This is the block at the heart of a small universal joint in a robot's wrist. Two pins cross at its centre, at right angles and in one plane: one of 5.00 mm, which has a clearance hole for the other, and one of 3.00 mm. The block holds both firmly.

Two forks swing on the pins' ends. Each has a slot 8.8 mm wide, whose floor lies 8.2 mm from the centre and runs into the slot's sides with 3 mm radii; the block must keep both forks centred and let them bend 49°. The pins pass a couple of up to 8 N m from one to the other through the block.

Greased, indoors. Each wrist has two joints, so 40 a year.

A plain block does the job, and is simpler to make true than a forged cross. It is 8.7 mm square, so each fork has 0.05 mm of play per side and the block's own faces centre it. The four upright edges have 1 mm chamfers.

Both pins are pressed in: the holes are 4.98 and 2.98 mm, 0.02 mm under the pins, and are reamed in one jig so that their axes meet. The 7 mm height leaves 1 mm of wall above and below the thick pin. The corners, at most 5.6 mm from the centre in side view, stay far from the slots' floors. The floors' radii begin 5.2 mm from the centre, and the chamfers keep the block 0.5 mm clear of them at full bend.

The thin pin presses hardest, since the thick pin's hole takes the middle of its seat and leaves only 2.49 to 4.35 mm from the centre. Spread linearly there, 8 N m gives 3 × 8,000 × 4.35 / (2 × 3 × (4.35³ − 2.49³)) = 260 MPa at the ends. Steel keeps its press fit under that, so the block is milled from 42CrMo4.

The part in build123d (millimetres):

```python
"""Joint cross."""

from functools import cache
from build123d import *

TIGHT = 0.01
END_PLAY = 0.05
JOINT_GAP = 8.8
CROSS_PIN_D = 5
CROSS_DOWEL_D = 3
CROSS_H = 7


def cross_outline():
    with BuildSketch(mode=Mode.PRIVATE) as sketch:
        Rectangle(JOINT_GAP - 2 * END_PLAY, JOINT_GAP - 2 * END_PLAY)
        chamfer(sketch.vertices(), 1)
    return sketch.sketch


@cache
def make_joint_cross():
    """The block of a pin-and-block joint. Both pins are pressed into it, the thin one through the thick; the forks' bushes then go over their ends, greased."""
    with BuildPart() as cross:
        extrude(cross_outline(), CROSS_H / 2, both=True)
        for plane, d in ((Plane.YZ, CROSS_PIN_D), (Plane.XZ, CROSS_DOWEL_D)):
            with Locations(plane):
                Hole(d / 2 - TIGHT)
    return cross.part


result = make_joint_cross()
```
